Inside a water-cooled welding electrode, fresh water must arrive right behind the face and return by the same bore. Please design the pipe that parts the two streams. One per gun, 60 a year; water up to 6 bar.

Measure from the floor of its seat in the brass holder. The seat is 4 mm deep and is bored to suit the pipe; drillings feed it from below, the narrowest of them 5 mm. Beyond it the surrounding bore is 12 mm, then 10 mm through the electrode's shaft, then 8.5 mm in the electrode from 115 mm onward. That last bore ends at 155 mm. The return leaves through another 5 mm drilling in the holder, just beyond the seat. The pipe is held at the seat only and must not leak there.

The feed drilling sets the bore: 5 mm inside, 20 mm² of passage, so the pipe throttles no more than the hole that feeds it. A wall of 0.5 mm makes it 6 mm outside. In the electrode's 8.5 mm bore that leaves a ring 1.25 mm wide and 28 mm² in area, more than the feed, for the return.

The length is 150 mm. The mouth then stands 5 mm short of the bore's end, so water strikes the copper behind the face and turns back freely.

Copper solders readily to the brass seat, which holds and seals the pipe in one step. Stock tube of 6 x 0.5 mm only has to be sawn square; no other feature is needed.

The part in CadQuery (millimetres):

```python
"""Lower inner tube."""

import cadquery as cq

TIP_GAP = 2  # between the electrodes when the arms stand parallel
OFFSET = (232, 262)  # from the pivot to the middle of the upper and the lower arm
NOSE_END = -76
HOLDER = (44, 48, 44)
TIP_OUT = 39
SHAFT_L = [offset - TIP_GAP / 2 + NOSE_END - HOLDER[2] - TIP_OUT for offset in OFFSET]
TUBE_D, TUBE_WALL, TUBE_START, TUBE_END = 6, 0.5, 20, 24


def tube_length(k):
    return HOLDER[2] - TUBE_START + SHAFT_L[k] + TUBE_END


k = 1

tube = (
    cq.Workplane("XY")
    .circle(TUBE_D / 2)
    .circle(TUBE_D / 2 - TUBE_WALL)
    .extrude(tube_length(k))
)

result = tube
```
